Design the link between a leg brace's ankle pin and its foot plate. Origin on the pin; x rearward, y up, in mm.

- Pin: 15, in two flanged bushes, 17 outside, 9 long, flange 1 thick.
- It swings in a fork slot 21.55 wide whose flat roof lies at y = 24, from x -24 to 24. The foot must stop at 15° toes up and 25° toes down.
- Foot plate: an upright tab on the patient's side, flat from y -75 to -28, with M8 screws at x -30, -5 and 20, y = -42.
- Toe-lifting spring: coil 18 outside, hook wire 2.8, on a 5 mm cross pin at x -58, y -50; its upper pin sits on the fork at x -46, y 68; up to 300 N.
- Either stop may take 65 N m.
- Indoor floors, dust.
- 120 a year.

Two sloped shoulders on the outline do the stopping, so no extra stop parts are needed. Each lies flat on the fork's roof at its end of travel. The toes-up shoulder works hardest: 65 N m at 14 mm is 4.6 kN, over 8 × 19 mm that is 30 MPa. 7075 plate takes this easily.

All working features lie in one profile, so it is waterjet-cut from 19.05 mm plate and only slotted, reamed and tapped afterwards; a laser would leave fine cracks along the edges of 7075. With two 1 mm bush flanges it fills the fork's slot to within 0.5 mm. Rolled plate this thick may run 0.6 mm over and would then jam, so measure it first, and skim any plate over 19.4 mm down to 19.05. About 10 mm of metal remains above the bush bore.

The lower edge ends at y = -72, so the side lies wholly on the flat of the tab, clear of its bend. Three M8 threads go through. A nose reaches forward to the spring's pin; its 6 mm slot is wide enough for the hook's wire and leaves a cheek on each side to hold the pin. The slot's floor lies 12 mm behind the pin, at x = -46: at 25° toes down the spring leans 19° back, and a full hook, as wide as the coil, would run 1.2 mm into a floor at 9 mm. Here it clears by 1.8 mm. The spring's designer is asked to end the coil at least 12 mm from this pin; at 8 mm it would run about 2 mm into the top of the nose.

The part in OpenSCAD (millimetres):

```openscad
// Stirrup. x rearward, y up. Its two shoulders meet the fork's roof at the ends of the ankle's range.

$fn = 96;
eps = 0.01;

THICK = 19.05;
ANKLE_RANGE = [-15, 25];
ANKLE_BUSH = 17;
FORK_HALF = 24;
FORK_ROOF = 24;
FORK_R = 18;
SPRING_EYE = [-58, -50];
SPRING_PIN = 5;
SPRING_NOSE = 7;
STIRRUP_T = THICK;
STIRRUP_REAR = 32;
STIRRUP_LOW = -72;
HOOK_SLOT = 6;
HOOK_FLOOR = SPRING_EYE[0] + 12;
FOOT_TAB_TOP = -28;
STIRRUP_SCREWS = [[-30, -5, 20], -42];

function swung(point, angle) = [
    point[0] * cos(angle) - point[1] * sin(angle),
    point[0] * sin(angle) + point[1] * cos(angle)
];

function unit(v) = v / norm(v);

// Arc of radius r, tangent to both sides of the corner p between points a and b.
function arc(a, p, b, r) =
    let (
        d1 = unit(p - a),
        d2 = unit(b - p),
        turn = atan2(cross(d1, d2), d1 * d2),
        side = sign(turn),
        heading = atan2(d1[1], d1[0]),
        start = p - d1 * r * tan(abs(turn) / 2),
        centre = start + side * r * [-d1[1], d1[0]],
        n = ceil($fn * abs(turn) / 360)
    )
    [for (i = [0:n])
        let (h = heading + turn * i / n)
        centre + side * r * [sin(h), -cos(h)]];

// A polygon; a third number rounds that corner.
module outline(corners) {
    n = len(corners);
    xy = [for (c = corners) [c[0], c[1]]];
    polygon([
        for (i = [0:n - 1])
            each len(corners[i]) > 2
                ? arc(xy[(i + n - 1) % n], xy[i], xy[(i + 1) % n], corners[i][2])
                : [xy[i]]
    ]);
}

module bore(point, d) {
    translate(point)
        cylinder(d = d, h = STIRRUP_T + 2 * eps, center = true);
}

module stirrup() {
    front = [for (x = [-10, -FORK_R]) swung([x, FORK_ROOF], -ANKLE_RANGE[0])];
    rear = [for (x = [FORK_HALF - 1, 14]) swung([x, FORK_ROOF], -ANKLE_RANGE[1])];
    low = STIRRUP_LOW;
    nose = SPRING_EYE[0];
    eye = SPRING_EYE[1];

    difference() {
        linear_extrude(STIRRUP_T, center = true)
            outline([
                each front,
                [front[1][0], -15, 10],
                [HOOK_FLOOR + 1, eye + SPRING_NOSE, 6],
                [nose - SPRING_NOSE, eye + SPRING_NOSE, SPRING_NOSE - 0.1],
                [nose - SPRING_NOSE, eye - SPRING_NOSE, 5],
                [HOOK_FLOOR + 1, low, 8],
                [STIRRUP_REAR, low, 8],
                [STIRRUP_REAR, FOOT_TAB_TOP],
                each rear
            ]);

        // slot for the spring's hook, deep enough for its lean at toes down
        translate([nose - SPRING_NOSE - eps, low - eps, -HOOK_SLOT / 2])
            cube([HOOK_FLOOR - nose + SPRING_NOSE + eps, -low + eps, HOOK_SLOT]);

        bore([0, 0], ANKLE_BUSH);
        bore(SPRING_EYE, SPRING_PIN);
        for (x = STIRRUP_SCREWS[0])
            bore([x, STIRRUP_SCREWS[1]], 8);
    }
}

stirrup();
```
